Under the adjusting nut of a longboard truck sits a rubber barrel that wants to squeeze out sideways. Design the washer between them: it spreads the nut's force and keeps the barrel's end central.

Datum is the barrel's end face. The barrel is 24.6 mm across there with a 0.6 mm rounded edge; spares from shops may be a full 25 mm. A 9.5 mm threaded kingpin runs through the middle. The nut is 14.3 mm across flats. The hanger swings close by, which leaves a space 29 mm across and 2 mm deep beyond the datum on the barrel's side.

The barrel pushes back with up to 2,000 N, at full lean nearly all on one side. It is used outdoors in the wet. The yearly need is 60,000.

A shallow pressed cup does both jobs. It is 1.5 mm DC01 strip, pierced, blanked and cupped, since this soft steel takes a tight bend.

The 1 mm inside radius leaves a 23.4 mm flat, exactly the flat of the barrel's end, so the rubber seats squarely. The rim is 25.4 mm inside, which admits a 25 mm spare, and reaches 1.8 mm down the barrel. Outside it measures 28.4 mm, within the 29 mm space. The 10 mm hole slides over the thread.

Soft steel would fold over the nut. With 2,000 N centred some 4 mm beyond the nut's flat, a plain plate 24.5 mm wide there sees 2,000 × 4 / 9.2 mm³ = 870 MPa, several times DC01's yield. So the finished cup is carbonitrided for a hard case, then zinc-plated against rain, baked, and only then passivated black, since the oven would spoil the black film.

The model, in CadQuery:

```python
"""Cup washer. Its hollow face, on z = 0, lies on the bushing."""

import cadquery as cq

BUSHING_D = 25
SEAT_D = BUSHING_D + 0.4
WASHER_T = 1.5
WASHER_HOLE, WASHER_BEND_R, WASHER_LIP = 10, 1, 0.8
WASHER_FLAT_D = SEAT_D - 2 * WASHER_BEND_R  # its rim cups a standard 25 mm barrel


def cup(gap):
    return (
        cq.Workplane("XY", origin=(0, 0, -WASHER_BEND_R - WASHER_LIP))
        .circle(WASHER_FLAT_D / 2 + WASHER_BEND_R + gap)
        .extrude(WASHER_BEND_R + WASHER_LIP + gap)
        .faces(">Z")
        .edges()
        .fillet(WASHER_BEND_R + gap)
    )


result = (
    cup(WASHER_T)
    .cut(cup(0))
    .faces(">Z")
    .workplane(origin=(0, 0, 0))
    .hole(WASHER_HOLE)
)
```
